This rail of a wheelchair's welded frame carries both front caster mounts and ties them together behind the seat. Measured from the floor under the middle of the drive axle, its front ends lie 471 mm ahead, 200 mm to each side and 234 mm high, and each takes an 18.4 mm spigot 12 mm deep; its rear run crosses 250 mm behind at 296 mm high. Tubes coped at 25.5 mm join it at 450, 385, 356, 143 and 85 mm ahead, and at the rear 134 and 96 mm each side of the middle, while a 6.35 mm side plate is welded beneath from 130 mm ahead to 230 mm behind. It must clear a motor 150 mm across, centred 146 mm behind and 195 mm high, which slides up to 15 mm back and up at 24° to tension its chain, and a chain 218 mm from the middle. Each front end takes 500 N upward, acting up to 137 mm ahead of it and 68 mm outboard. Pool water gets inside; 10 are needed a year.

One tube bent into a U, open at the front, does the job without a joint at the rear corners. I take 6061 tube, 25.4 by 3.18 mm, which fits the copes and leaves a 19.04 mm bore for the spigots. It is bent soft and brought to T6 after welding.

Level at 234 mm, the sides would run into the motors. So they rise at 20° between 48 mm ahead and 122 mm behind, and pass about 13 mm above them, or 7 mm once a motor has slid right back to tension its chain.

All bends have a radius of 50.8 mm, for one bending die. At the rear corners the bend ends 149 mm from the middle, so the posts at 134 mm meet straight tube.

The front load is greatest at the upright 385 mm ahead: 500 N × 223 mm = 112 N·m of bending, or 101 MPa, and 500 N × 68 mm = 34 N·m of twist, or 15 MPa in shear. Together they count as 105 MPa against about 240.

Water collects in the two low front runs and in the rear run, so each has a 3 mm drain underneath.

The model, in CadQuery:

```python
"""Middle rail."""

from math import radians, tan
import cadquery as cq

SIDES = (-1, 1)
TUBE, WALL, BEND = 25.4, 3.18, 50.8
VENT = 3
X_DRAIN = -220
A_RAIL = 200
Z_MID = 234
Z_REAR = 296
X_NOSE = -471
X_RISE = 122
X_REAR = 250
SLOPE = 20
X_DIP = X_RISE - (Z_REAR - Z_MID) / tan(radians(SLOPE))


def both_sides(left):
    return left + [(x, -y, z) for x, y, z in reversed(left)]


corners = both_sides([(X_NOSE, -A_RAIL, Z_MID), (X_DIP, -A_RAIL, Z_MID), (X_RISE, -A_RAIL, Z_REAR), (X_REAR, -A_RAIL, Z_REAR)])
path = cq.Wire.makePolygon([cq.Vector(*corner) for corner in corners]).fillet(BEND)

tube = (
    cq.Workplane("YZ", origin=corners[0])
    .circle(TUBE / 2)
    .circle(TUBE / 2 - WALL)
    .sweep(path, transition="transformed")
)

vent = (
    cq.Workplane("XY", origin=(X_REAR, 0, Z_REAR - TUBE / 2))
    .circle(VENT / 2)
    .extrude(TUBE / 2)
)
drains = (
    cq.Workplane("XY", origin=(0, 0, Z_MID - TUBE / 2))
    .pushPoints([(X_DRAIN, side * A_RAIL) for side in SIDES])
    .circle(VENT / 2)
    .extrude(TUBE / 2)
)

result = tube.cut(vent).cut(drains)
```
